The arm of a small white desk figure, posed by hand and expected to stay there. One shape should serve both sides. Datum: the shoulder axis, in an upright plane 0.6 outside the body's widest point; depths run inward from it, in mm.

- Bearing: bore 8.6, ending 9.6 deep, split lengthwise, so the arm is laid in. A groove 10.4 across runs from 4.85 to 6.55 deep.
- Friction: a greased O-ring 6 x 1.5 rubs in the bore, beyond the groove. It should be squeezed by about a fifth.
- Body: its flank is crowned, and the arm must not rub on it.
- Head: its underside is about 10 above the axis and overhangs the arm. The arm must swing 90 degrees forward and back before it touches.
- Lid: 26 below the axis.
- Load: 50 N pulling outward, 16 below the axis.
- Gloss white where it shows.
- 40 a year.

The pull decides the peg. It bends the root with 50 x 16 = 800 N mm, which with the direct pull makes 16 MPa on 8.2 mm, before the rise at the corner. Tough printing resin bears about 40, so I make arm and peg one piece; the corner is to be tested. It is printed with the peg upright, so that the journal comes out round and free of supports. The arm is painted and the peg masked.

A 10 mm collar, 1.4 wide, runs in the bearing's groove and keeps the arm in. Its flat face bears on a ring 0.4 mm wide, at about 4 MPa on average under the pull. Beyond it lies a ring groove 6.2 across. In the 8.6 bore that leaves 1.2 mm for a 1.5 mm cord, a squeeze of a fifth.

The arm is 27.5 long, 13 wide and about 7 thick, and reaches 8.6 mm above the axis and 19 below, so it clears both head and lid when hanging. It is symmetric front to back, and turned round it fits the other shoulder.

The part in FreeCAD (millimetres):

```python
"""Arm. The right arm; turned round, it is the left."""

import FreeCAD as App
import Part
from FreeCAD import Vector

SIDES = (-1, 1)
LEAD_IN = 0.3  # chamfer at the mouths of holes and the ends of pegs
ARM_SIZE, ARM_CROWNS, ARM_EDGE = (18, 13, 27.5), (75, 75, 200, 200, 60, 60), 3.5
ARM_CENTRE, ARM_SPLAY, ARM_INNER_R = (-2.3, 0, -5.4), 5.5, 0.8
JOURNAL_D, JOURNAL_L = 8.2, 9.4
KEEPER_D = 10
KEEPER_AT = 5
KEEPER_L = 1.4
GROOVE_D = 6.2
GROOVE_W = 2


def pillow(size, crowns, edge):
    """A box whose faces (+x, -x, +y, -y, +z, -z) are crowned at these radii and whose edges are rounded."""
    skin = Part.makeBox(*size, Vector(*size) * -0.5)
    for k, crown in enumerate(crowns):
        out = Vector(*(-SIDES[k % 2] * (k // 2 == axis) for axis in range(3)))
        x_dir, z_dir = out * -1, Vector(out.y, out.z, out.x)
        sphere = Part.makeSphere(crown - edge)
        sphere.Placement = App.Placement(
            out * (size[k // 2] / 2 - crown),
            App.Rotation(x_dir, z_dir.cross(x_dir), z_dir, "ZXY"))
        skin = skin.common(sphere)
    return skin.Solids[0].makeOffsetShape(edge, 1e-4, inter=True)


RING_X = -(KEEPER_AT + KEEPER_L + GROOVE_W / 2)

keeper, groove, land = -KEEPER_AT, RING_X + GROOVE_W / 2, RING_X - GROOVE_W / 2

arm = pillow(ARM_SIZE, ARM_CROWNS, ARM_EDGE)
arm.Placement = App.Placement(Vector(*ARM_CENTRE), App.Rotation(Vector(0, 1, 0), -ARM_SPLAY))
arm = arm.common(Part.makeBox(20, 40, 50, Vector(0, -20, -30)))
inner = next(f for f in arm.Faces if isinstance(f.Surface, Part.Plane))
arm = arm.makeFillet(ARM_INNER_R, inner.Edges)

# journal, collar and groove
points = [
    (0, 0), (0, JOURNAL_D / 2), (keeper, JOURNAL_D / 2), (keeper, KEEPER_D / 2 - LEAD_IN), (keeper - LEAD_IN, KEEPER_D / 2),
    (groove + LEAD_IN, KEEPER_D / 2), (groove, KEEPER_D / 2 - LEAD_IN), (groove, GROOVE_D / 2), (land, GROOVE_D / 2), (land, JOURNAL_D / 2),
    (LEAD_IN - JOURNAL_L, JOURNAL_D / 2), (-JOURNAL_L, JOURNAL_D / 2 - LEAD_IN), (-JOURNAL_L, 0), (0, 0)]
profile = Part.Face(Part.makePolygon([Vector(x, y, 0) for x, y in points]))
journal = profile.revolve(Vector(0, 0, 0), Vector(1, 0, 0), 360)

result = arm.fuse(journal).removeSplitter()
Part.show(result)
```
